- In a geared toy motor, holds a gear pin's free end and the supply wiring, soldered before the motor enters its case. 160,000 a year.
- Datum: shaft axis and the zinc core's front face; z forward, y up, mm.
- Core: holes 1.5 across, 1.2 deep, at (-9.4, 3.6) and (8.2, -5.8).
- Gears reach z 7.3. The largest wheel, 14.8 across, turns on the pin and reaches z 2.0. Pin: 1.5 across at (6.79, 5.90), ends at z 8.7, about 6 N sideways.
- Output shaft on the axis, already fitted, with a flange 7.2 across.
- Case: stops at z 8.7; from z 2.3 forward, room x ±11.4, y ±8.9; side channels to x ±14.4, y -1.3 to 2.5.
- Two spring contacts, 0.2 thick, at x ±6.28, y -6.9, each with 1.25 holes 1.4 either side, and 0.9 solder eyes 3.7 either side at y -6.4. They press forward on tails at z 11.2.
- A thermistor, leads 5 apart, joins one contact.
- Two 0.6 wires run back past the gears, into forks in the core's sides at y 0.3.

The iron must reach every joint, so I put the wiring on the front of one open plate that stands ahead of the gears. It is injection moulded in nylon PA6, which insulates, stands brief soldering heat and can be staked.

The plate is 1.2 mm thick, between the gears and the case's stops. Three legs, 7.5 mm long, stand on the core. Two end in pegs 0.06 mm larger than their holes, which hold it while the wires are soldered. The third steadies it.

A 1.54 mm hole takes the gear pin's end, so the pin is held on both sides of its load. The middle opening is 7.6 mm, to pass over the shaft's flange.

Each contact sits on two 1.2 mm pegs with melted heads. Holes of 0.9 mm take the thermistor's leads and a wire. At each side a key runs in the case's channel and carries a tube with a 1.2 mm bore, which keeps a wire off the gears as far back as z 2.3. From there the core's fork holds it clear of the largest wheel.

CAD program (build123d, mm):

```python
"""Contact bracket. Stands on the core, ahead of the gears. It carries the gear pin's end and all the motor's wiring, which is soldered in the open;
two ducts lead the wires back past the gears. Here z runs forward from the motor's back, so the core's front face is at z 12.3."""

import math
from build123d import *

PITCH = 8
PLATE = 3.2
GAP = 0.1
DRAFT = 0.5  # degrees, on the legs and tubes
STUD_D = 4.86
PRESS = 0.06
CONTACT_T, CONTACT_Y = 0.3, PITCH / 2 + STUD_D / 2
MOTOR_W = 4 * PITCH - 2 * GAP
MOTOR_STEP = 2 * PITCH - GAP
MOTOR_WALL = 1.3
MOTOR_FLOOR = -9.1
SIDE_SLOTS, SIDE_SLOT_DEPTH = [(3.8, 7.0), (-9.0, -2.6)], PLATE  # grooves in the outside of the case, two in each side; its inner channels lie between them
MAGNET_Z = 7.9
MAGNET_T = 1.6
MAGNET_PLATE_T = 1.6
WEB_Z = MAGNET_Z + MAGNET_T + MAGNET_PLATE_T
WEB_T = 1.2
SPINDLE_D = 1.5
PIN_CHAMFER = 0.15
PINION, IDLER_WHEEL = (12, 0.3, 0.3), (48, 0.3, -0.3)
IDLER_R, IDLER_ANGLE = (PINION[0] + IDLER_WHEEL[0]) * PINION[1] / 2, 41
IDLER_XY = (IDLER_R * math.cos(math.radians(IDLER_ANGLE)), IDLER_R * math.sin(math.radians(IDLER_ANGLE)))
IDLER_Z = 12.7
IDLER_L = 6.9
NOSE_D = 5.6
RUN = 0.2
BRUSH_PEG_D = 1.2
STAKE_D = 2.2
STAKE_H = 0.55
BRIDGE_Z, BRIDGE_T, BRIDGE_TOP_Y, BRIDGE_PLAY = IDLER_Z + IDLER_L + RUN, 1.2, 8.3, 0.1  # the contact bracket's plate, ahead of the gears
LEGS, LEG_D, LEG_PEG_D = [(-9.4, 3.6), (8.2, -5.8), (-7.6, -6.6)], 2.4, 1.5
DUCT_X = 12.9
DUCT_Y = 0.3
DUCT_D = 2.8
DUCT_BORE = 1.2
FEED_T = 0.2
FEED_FOOT_YS = (-8.6, -5.2)
FEED_PEG_X = 1.4
FEED_EYE_X = 3.7
FEED_EYE_Y = -6.4
FEED_EYE_D = 0.9
THERMISTOR_PITCH = 5


def level(z):
    return Plane.XY.offset(z)


def post(d, z0, z1, x=0, y=0, draft=DRAFT):
    """A round post of that diameter at z0, which narrows by the draft toward z1."""
    plane, h = Plane((x, y, z0), z_dir=(0, 0, z1 - z0)), abs(z1 - z0)
    return Solid.make_cone(d / 2, d / 2 - h * math.tan(math.radians(draft)), h, plane) if draft else Solid.make_cylinder(d / 2, h, plane)


def lead_in(d, z, way, x=0, y=0, size=PIN_CHAMFER):
    """The chamfer at the mouth of a bore that runs from z along way."""
    return post(d + 2 * size, z, z + way * 2 * size, x, y, draft=45)


ROOM_X = MOTOR_W / 2 - MOTOR_WALL
WEB_FRONT = WEB_Z + WEB_T
STEP_IN = MOTOR_STEP - MOTOR_WALL
FRONT_ROOM_X, CHANNEL_YS = ROOM_X - SIDE_SLOT_DEPTH, (SIDE_SLOTS[1][1] + MOTOR_WALL, SIDE_SLOTS[0][0] - MOTOR_WALL)  # between the side slots
SHELF_Z, TAIL_X = BRIDGE_Z + BRIDGE_T, CONTACT_Y - CONTACT_T / 2


def stake(x, y, z, way, strip, staked):
    """A peg that rises from z through a strip of that thickness: as moulded, or with its end melted down to a head."""
    neck = z + way * strip
    with BuildPart() as p:
        add(post(BRUSH_PEG_D, z, neck, x, y, draft=0))
        add(post(STAKE_D if staked else BRUSH_PEG_D, neck, neck + way * STAKE_H * (1 if staked else (STAKE_D / BRUSH_PEG_D) ** 2), x, y, draft=0))
    return p.part


FEED_Y = sum(FEED_FOOT_YS) / 2
FEED_PEGS = [(x, FEED_Y) for x in (-FEED_PEG_X, FEED_PEG_X)]
THERMISTOR_AT = (-TAIL_X - FEED_EYE_X, FEED_EYE_Y + THERMISTOR_PITCH / 2, SHELF_Z)
THERMISTOR_LEADS = [(THERMISTOR_AT[0], THERMISTOR_AT[1] + side * THERMISTOR_PITCH / 2) for side in (-1, 1)]
staked = True  # drawn with the contacts' pegs melted down; False gives the part as moulded, with plain pegs 2.05 tall

half, low = FRONT_ROOM_X - BRIDGE_PLAY, MOTOR_FLOOR + 2 * GAP + BRIDGE_PLAY
with BuildPart() as p:
    with BuildSketch(level(BRIDGE_Z)):
        with Locations((0, (low + BRIDGE_TOP_Y) / 2)):
            RectangleRounded(2 * half, BRIDGE_TOP_Y - low, 0.5)
        with Locations((0, sum(CHANNEL_YS) / 2)):  # keys that run in the case's channels
            RectangleRounded(2 * DUCT_X + DUCT_D, CHANNEL_YS[1] - CHANNEL_YS[0] - 2 * BRIDGE_PLAY, 0.5)
        Circle(NOSE_D / 2 + 1, mode=Mode.SUBTRACT)
        with Locations(IDLER_XY):
            Circle((SPINDLE_D + 0.04) / 2, mode=Mode.SUBTRACT)
        with Locations(*THERMISTOR_LEADS, (TAIL_X + FEED_EYE_X, FEED_EYE_Y)):
            Circle(FEED_EYE_D / 2, mode=Mode.SUBTRACT)
    extrude(amount=BRIDGE_T)
    add(lead_in(SPINDLE_D + 0.04, BRIDGE_Z, 1, *IDLER_XY), mode=Mode.SUBTRACT)
    for x, y in LEGS:
        add(post(LEG_D, BRIDGE_Z, WEB_FRONT, x, y))
    for x, y in LEGS[:2]:
        add(post(LEG_PEG_D + PRESS, WEB_FRONT, WEB_Z + 0.4, x, y, draft=0))
        add(post(LEG_PEG_D + PRESS, WEB_Z + 0.4, WEB_Z + GAP, x, y, draft=30))
    for side in (-1, 1):
        add(post(DUCT_D - GAP, BRIDGE_Z, STEP_IN, side * DUCT_X, DUCT_Y))
        add(post(DUCT_BORE, SHELF_Z, STEP_IN, side * DUCT_X, DUCT_Y), mode=Mode.SUBTRACT)
        for x, y in FEED_PEGS:
            add(stake(side * TAIL_X + x, y, SHELF_Z, 1, FEED_T, staked))

result = p.part
```
